A robot's joint motor drives its first planetary stage through this part, with up to 6.7 N m at about 4,400 rpm. Taking the front of the gear mesh as zero, it meshes over 4.5 mm with three planets (25 teeth, module 0.8, pressure angle 20°, 18 mm from the axis, ratio of sun to planet 20 to 25), runs in two 12 x 21 x 5 ball bearings side by side from 5.3 to 15.3 mm, and carries from there to 23.5 mm a rotor hub whose 11.96 mm bore has a flat 5.33 mm from the axis. An 8 mm cable tube that turns with the slow output passes right through the middle without touching; the gears run in grease, and 36,000 are made a year.

Sun gear and shaft are one piece. A separate sun on the 12 mm shaft would have only 1 mm of steel under its 14 mm root circle; cut on the shaft, it has 2.75 mm above the bore.

The bore is 8.5 mm, which leaves 0.25 mm round the cable tube. Each planet takes 6.7 / 0.008 / 3 = 279 N. On teeth 4.5 mm wide that bends the root with about 240 MPa, so I choose 16MnCr5, turned, hobbed, case-hardened and ground.

Behind the teeth a 13.8 mm shoulder stops the first bearing. It lies just under the root circle, so the hob runs out over it. Everything behind is 12 mm across, so both bearings and the hub go on from the rear. A flat 0.7 mm deep drives the hub as well as the press fit. It starts 0.3 mm inside the bearing seat, so the hub can come right up to the bearing, and leaves a wall of 1.05 mm.

The model, in build123d:

```python
"""Large rotor shaft. Z = 0 is the drive's output face: the front of the gear mesh lies at Z = -26.5, and the shaft runs from there toward -Z."""

import math
from types import SimpleNamespace as Sizes
from build123d import *

EDGE = 0.3  # lead-in chamfer
UP = (0, 0, 1)


def polar(r, angle, z=0):
    return r * math.cos(math.radians(angle)), r * math.sin(math.radians(angle)), z


def spaced(count, first=0):
    return [first + k * 360 / count for k in range(count)]


def turned(profile):
    """The solid that an outline of (radius, z) makes about Z."""
    with BuildPart() as part:
        with BuildSketch(Plane.XZ):
            Polygon(*profile, align=None)
        revolve(axis=Axis.Z)
    return part.part


def tooth_marks(module, teeth, tip, root, play):
    """One involute tooth on +X, pressure angle 20: (radius, half angle) from root to tip. tip and root are in modules from the pitch circle."""
    pitch, pressure = module * teeth / 2, math.radians(20)
    base = pitch * math.cos(pressure)
    low, high = max(base, pitch - root * module), pitch + tip * module
    involute = lambda a: math.tan(a) - a
    half = lambda r: math.degrees((math.pi * module / 2 - play) / (2 * pitch) + involute(pressure) - involute(math.acos(min(base / r, 1))))
    marks = [(r, half(r)) for r in (low, (low + high) / 2, high)]
    return [(pitch - root * module, marks[0][1])] * (low > pitch - root * module) + marks


def gear_outline(module, teeth, tip=1, root=1.25, play=0.06):
    marks, edges = tooth_marks(module, teeth, tip, root, play), []
    for a in spaced(teeth):
        rise, fall = [polar(r, a - h) for r, h in marks], [polar(r, a + h) for r, h in marks[::-1]]
        edges += [Edge.make_line(*rise[:2]), Edge.make_line(*fall[-2:])] * (len(marks) == 4)
        edges += [Edge.make_three_point_arc(*rise[-3:]), Edge.make_line(rise[-1], fall[0]), Edge.make_three_point_arc(*fall[:3]),
                  Edge.make_line(fall[-1], polar(marks[0][0], a + 360 / teeth - marks[0][1]))]
    return Face(Wire(edges))


POWER_SOCKET = Sizes(wide=18, long=17, high=5.2, start=7.5, fixed=8)  # contacts of 3 mm
LARGE = Sizes(name="Large", d=80, length=64, module=0.8, flange=54, face=-3, pilot=20, pilot_high=2, bolt=5, bolt_circle=40,
              bearing=(50, 66, 8), mount=3, mount_circle=73, mount_deep=8, mounts=12, key=4, key_in=31.5, key_long=16, key_land=2.8, key_angles=(135, 315), pin_z=-45, pin_long=6, pin_angles=(180,), neck=-12.3, shoulder=53.5,
              stage2=(-12.5, -22.5), plate=(-22.8, -26.3), stage1=(-26.5, -31), web=(-31.4, -33.7), pin1=(5, 8, 11), thrust_bore=19,
              rotor_bearing=("6801", 12, 21, 5), hub=26, stator=(75, 54), coil=(63, 55), core=(-36.5, -54.5), magnet=47, cup=39, recess=39, track=(42, 47), ring_magnet=14,
              tie=(2.5, 30), tie_grip=5.2, tie_circle=70, board=(-57.6, -58.8), terminals=[(-15.5, 31), (-3.5, 34), (8.5, 33.5)], terminal=2,
              socket=POWER_SOCKET, contacts=[(0, 1.6, 2), (0, -1.6, 2), (-2.4, 0, 0.5), (2.1, 0, 0.5)], amps=(25, 50), spacer=(2.7, 4.8),
              tube=8, cable=5, torque=(2.2, 6.7), stator_grams=300, magnet_grams=65)
HIGH = Sizes(name="Knee", size=LARGE, first=(20, 25, 70), second=(18, 27, 72), pin2=(8, 26, 11), rated=46, peak=139, speed=1145)
ROTOR_FLAT = 0.7
ENCODER = Sizes(ring_gap=0.5, ring_high=4, ring_side=2.25, track_gap=1.6, track_high=1.5, track_side=0.5, recess=7.6)


def rotor_seat(s):
    """Front and rear of the two rotor bearings."""
    return s.web[0] - 0.4, s.web[0] - 0.4 - 2 * s.rotor_bearing[3]


def rotor_end(s):
    """The shaft ends on the floor of the hub's recess, in which the output's magnet turns."""
    return s.board[0] + ENCODER.recess


def rotor_shaft_profile(g):
    s = g.size
    tip, seat, bore, rear = s.module * (g.first[0] / 2 + 1), s.rotor_bearing[1] / 2, s.tube / 2 + 0.25, rotor_end(s)
    return [(bore, s.stage1[0]), (tip, s.stage1[0]), (tip, s.stage1[1]), (seat + 0.9, s.stage1[1]), (seat + 0.9, rotor_seat(s)[0]), (seat, rotor_seat(s)[0]),
            (seat, rear + EDGE), (seat - EDGE, rear), (bore, rear)]


def rotor_flat(s):
    """From the axis to the flat."""
    return s.rotor_bearing[1] / 2 - ROTOR_FLAT


g = HIGH

s = g.size
with BuildPart() as shaft:
    add(turned([(min(r, s.rotor_bearing[1] / 2 + 0.9), z) for k, (r, z) in enumerate(rotor_shaft_profile(g)) if k not in (2, 3)]))
    extrude(Plane.XY.offset(s.stage1[1]) * gear_outline(s.module, g.first[0]), amount=s.stage1[0] - s.stage1[1], dir=UP)
    Cylinder(s.tube / 2 + 0.25, 3 * s.length, mode=Mode.SUBTRACT)
    with Locations((rotor_flat(s), 0, rotor_seat(s)[1] + EDGE)):
        Box(s.hub, s.hub, s.length, align=(Align.MIN, Align.CENTER, Align.MAX), mode=Mode.SUBTRACT)

result = shaft.part
```
